Technicians reach a cable clamp inside a robot's hollow arm through an opening of 82 × 145 mm. Please design its cover.

It lies on a flat machined face, 150 × 237 mm, with corners of 16 mm radius. Its upper and lower ends each have a low ridge, 62 mm from the front side, and fall away from it by 1.5° both ways. Ten M5 holes are tapped in the face, in two columns 122 mm apart and five rows at 49 mm pitch. The columns lie 14 mm from the sides, and the lowest row 20 mm from the lower end, measured at its ridge. A 1.5 mm rubber gasket lies between and is squeezed to 1.2 mm. Inside is purge air at up to 5 kPa above the booth. Outside there is overspray, thinner and gloved hands, so no sharp edges and no pockets that collect paint. With the forearm fully lowered, the elbow's cable duct passes over the upper front corner, 14 mm above the machined face. 150 a year.

The air pushes with only 0.005 N/mm² × 82 × 145 mm = 59 N. The cover's real work is to press the gasket evenly between screws 49 mm apart along the sides.

A flat plate does that along the sides and leaves nothing for paint to collect in. It is 4 mm of 5052-H32, which needs no stiffening ribs at this size and stands up to the booth once painted. The outline follows the machined face, so no ledge remains round it. On the squeezed gasket the plate reaches 5.2 mm above the face and its screw heads 10.2 mm, which clears the duct at 14 mm.

Across the ends the ten screws alone would fail to press the gasket: there they are 122 mm apart. A squeeze of 0.3 mm takes about 1 N/mm², or 40 N per mm along the 40 mm wide upper end, and under that even a strip held flat at both screws would bow by 40 × 122⁴ / (384 × 70 000 × 213) = 1.5 mm. So each end has one more M5 screw midway between its two. Over the 61 mm from screw to screw, a strip held flat only at the middle one bows by 40 × 61⁴ / (185 × 70 000 × 213) = 0.2 mm at most. That is less than the squeeze, so the gasket stays pressed. The arm's designer is asked for two more M5 holes, tapped like the ten, midway between the columns in the lowest and the highest row, and the gasket's designer for a 5.5 mm hole over each.

Outline and twelve 5.5 mm holes are laser cut in one pass, with no bends and no machining. The plate is small enough to tumble, which takes the sharpness off every edge at once before painting.

The model, in CadQuery:

```python
"""Arm cover, drawn in its place on the arm: Z runs up the arm from the shoulder's axis, X to the front and Y outward. The machined face lies at Y = 292."""

from math import radians, tan
import cadquery as cq

DRAFT = 1.5
GASKET_GAP = 1.2
CLEARANCE = {5: 5.5}  # ISO 273

FACE = 292
THICK = 4
U0, U1, V0, V1, R = -88, 62, 548, 785, 16

# A rounded rectangle. Where a mould parts across it, at u = 0, its sides fall away from there.
slope = tan(radians(DRAFT))
left, right = U0 + R, U1 - R
bottom, top = V0 + R, V1 - R
corners = [
    (right, bottom + slope * abs(right)),
    (right, top - slope * abs(right)),
    (0, top),
    (left, top - slope * abs(left)),
    (left, bottom + slope * abs(left)),
    (0, bottom),
]

spots = [(u, v) for u in (-74, 48) for v in range(568, 765, 49)]
spots += [(-13, 568), (-13, 764)]  # the last two press the gasket across the ends


def make_arm_cover():
    return (
        cq.Workplane("XZ", origin=(0, FACE + GASKET_GAP, 0))
        .polyline(corners)
        .close()
        .offset2D(R, "arc")
        .extrude(-THICK)
        .pushPoints(spots)
        .circle(CLEARANCE[5] / 2)
        .cutBlind(-THICK)
    )


result = make_arm_cover()
```
